Eight sharp heat-pipe tips stand 4.5 mm above the top plate of a cooler's fin stack and need a neat, rattle-free cover that goes on by hand. Taking the plate's upper face as z = 0 and the point midway between its two 8 mm holes as origin, the 6 mm pipes are at x = -32 and 50 for y = -10.8 and 3.6, and at x = 32 and -50 for y = -3.6 and 10.8; their last 1.2 mm is coned. The plate is 0.5 mm thick, spans x = ±60 and y = -23 to 29, has 8 mm holes at x = ±18 with the next plate 2.7 mm lower, and has screwdriver bays 3 mm deep in front (16 mm wide at the floor, 60 at the mouth) and 10 mm deep behind (12 and 32), which must stay open; the pipes may reach 80 °C, there is 20 mm of room above, and 200,000 are made yearly.

ABS suits a light, visible cover, and one moulding can include its fixings. The shell is 1.5 mm thick, follows the plate's outline with its bays, and ends 7 mm up.

Eight hollow feet stand on the plate and surround the tips, with 1 mm left above them. In the four feet at x = ±32, three crush ribs close to a 5.9 mm circle and grip the 6 mm pipes, which stops rattle.

Two hooks pass through the 8 mm holes, and their barbs reach 0.4 mm past the holes' edges under the plate. Each arm is about 1 mm thick and 6.2 mm long, but curved like the hole, so at its root the outer face lies 0.70 mm and the inner edges 0.95 mm from the neutral axis. Snapping in stretches the outer face by 3 × 0.70 × 0.4 / 6.2² = 2.2% and squeezes the inner edges by 3 × 0.95 × 0.4 / 6.2² = 3.0%. That is about where ABS yields: the arms can bear it once, at assembly, but not repeated removal. Their noses end 0.2 mm above the next plate. Openings in the roof let the mould form the barbs without slides.

CAD program (FreeCAD, mm):

```python
"""Top cover."""

from math import cos, radians, sin, tan
import FreeCAD as App
import Part
from FreeCAD import Vector

DRAFT = 1
CRUSH_D = 1  # round crush ribs
BASE_W = 58
PIPES = 4
PIPE_D = 6
PIPE_PITCH = 7.2
NARROW_X = 32
WIDE_X = 50
FIN_T = 0.5
FIN_PITCH = 2.7
FIN_W, FIN_FRONT, FIN_BACK = 120, -23, BASE_W / 2
FRONT_BAY, BACK_BAY = (8, 30, 3), (6, 16, 10)  # screwdriver bays: half floor, half mouth, depth
COVER_H, COVER_LIFT, COVER_WALL, COVER_CHAMFER = 7, 1.5, 1.5, 1.5
SOCKET_D, SOCKET_BORE, SOCKET_RIBS, SOCKET_TIGHT = 8.8, 6.5, 3, 0.1  # the cover's feet; ribs in the inner four grip the pipe tips
HOOK_X, HOOK_HOLE, HOOK_W, HOOK_T, HOOK_PLAY, BARB, BARB_L = 18, 8, 3, 0.9, 0.2, 0.4, 1.8  # the cover's hooks catch under the top fin


def polar(r, angle):
    return r * cos(radians(angle)), r * sin(radians(angle))


def lean(height, angle=DRAFT):
    return height * tan(radians(angle))


def mirrored(half):
    """A whole outline from its right half, as (x, y)."""
    return [*half, *((-x, y) for x, y in reversed(half))]


def turned(*profile):
    """A solid of revolution about z from (radius, z)."""
    points = [Vector(-radius, 0, z) for radius, z in profile]
    face = Part.Face(Part.makePolygon(points + points[:1]))
    return face.revolve(Vector(0, 0, 0), Vector(0, 0, 1), 360)


PIPE_Y = [(k - (PIPES - 1) / 2) * PIPE_PITCH for k in range(PIPES)]
LEGS = [(x * (-1) ** k, y) for k, y in enumerate(PIPE_Y) for x in (-NARROW_X, WIDE_X)]


def fin_outline():
    side = FIN_W / 2
    return mirrored([(FRONT_BAY[0], FIN_FRONT + FRONT_BAY[2]), (FRONT_BAY[1], FIN_FRONT), (side, FIN_FRONT),
                     (side, FIN_BACK), (BACK_BAY[1], FIN_BACK), (BACK_BAY[0], FIN_BACK - BACK_BAY[2])])


def plan(inset, z):
    """The fin's outline at height z, with rounded corners and moved inwards."""
    up = Vector(0, 0, 1)
    corners = [Vector(x, y, z) for x, y in fin_outline()]
    arcs = []
    for k, corner in enumerate(corners):
        n1 = (corner - corners[k - 1]).cross(up).normalize()
        n2 = (corners[(k + 1) % len(corners)] - corner).cross(up).normalize()
        middle = (n1 + n2).normalize()
        bend = 4 if n1.cross(n2).z > 0 else -4  # negative in the inner corners of the bays
        centre = corner - (n1 + n2) * (bend / (1 + n1.dot(n2)))
        arcs.append([centre + n * (bend - inset) for n in (n1, middle, n2)])
    edges = []
    for arc, following in zip(arcs, arcs[1:] + arcs[:1]):
        edges.append(Part.Arc(*arc).toShape())
        edges.append(Part.LineSegment(arc[2], following[0]).toShape())
    return Part.Wire(edges)


def at_hooks(*profile):
    """A drafted slice of a turned profile on the outer side of both hook holes."""
    bottom, top = HOOK_W / 2, HOOK_W / 2 + lean(COVER_H + FIN_PITCH)
    points = [Vector(0, -bottom, -FIN_PITCH), Vector(0, bottom, -FIN_PITCH), Vector(0, top, COVER_H), Vector(0, -top, COVER_H)]
    piece = Part.Face(Part.makePolygon(points + points[:1])).extrude(Vector(HOOK_HOLE, 0, 0))
    hook = piece.common(turned(*profile)).translated(Vector(HOOK_X, 0, 0))
    return [hook, hook.rotated(Vector(0, 0, 0), Vector(0, 0, 1), 180)]


HOOK_R, CATCH_Z = HOOK_HOLE / 2 - HOOK_PLAY, -FIN_T - HOOK_PLAY


def hook_windows():
    """Openings in the cover's roof, through which the mould forms the barbs."""
    rise, out = COVER_H - CATCH_Z, HOOK_HOLE / 2 + 2 * BARB
    return at_hooks((HOOK_R, CATCH_Z), (out, CATCH_Z), (out + lean(rise, 3), COVER_H), (HOOK_R - lean(rise), COVER_H))


def at_legs(cone):
    return [cone.translated(Vector(x, y, 0)) for x, y in LEGS]


roof, r = COVER_H - COVER_WALL, SOCKET_BORE / 2
back, barb, nose = HOOK_R - HOOK_T, HOOK_HOLE / 2 + BARB, CATCH_Z - BARB_L

shoulder = COVER_H - COVER_CHAMFER
cover = Part.makeLoft([
    plan(0, COVER_LIFT),
    plan(lean(shoulder - COVER_LIFT), shoulder),
    plan(lean(COVER_H - COVER_LIFT) + COVER_CHAMFER, COVER_H),
], True, True)
cavity = Part.makeLoft([
    plan(COVER_WALL, COVER_LIFT),
    plan(COVER_WALL + lean(roof - COVER_LIFT), roof),
], True, True)
cavity = cavity.makeFillet(COVER_WALL / 2, [e for e in cavity.Edges if e.BoundBox.ZMin > roof - 0.01])

sockets = at_legs(Part.makeCone(SOCKET_D / 2, SOCKET_D / 2 + lean(roof), roof))
bores = at_legs(Part.makeCone(r + lean(roof), r, roof))

rib_spots = [polar((PIPE_D - SOCKET_TIGHT + CRUSH_D) / 2, k * 360 / SOCKET_RIBS) for k in range(SOCKET_RIBS)]
ribs = [
    Part.makeCylinder(CRUSH_D / 2, roof, Vector(x + dx, y + dy, 0))
    for x, y in LEGS[::2] for dx, dy in rib_spots
]

hooks = at_hooks((back, nose), (HOOK_R - HOOK_PLAY, nose), (barb, CATCH_Z - BARB), (barb, CATCH_Z), (HOOK_R, CATCH_Z), (HOOK_R, roof), (back - lean(roof - nose, 2), roof))

result = cover.cut(cavity).fuse(sockets).cut(bores).fuse(ribs).fuse(hooks).cut(hook_windows()).removeSplitter()
Part.show(result)
```
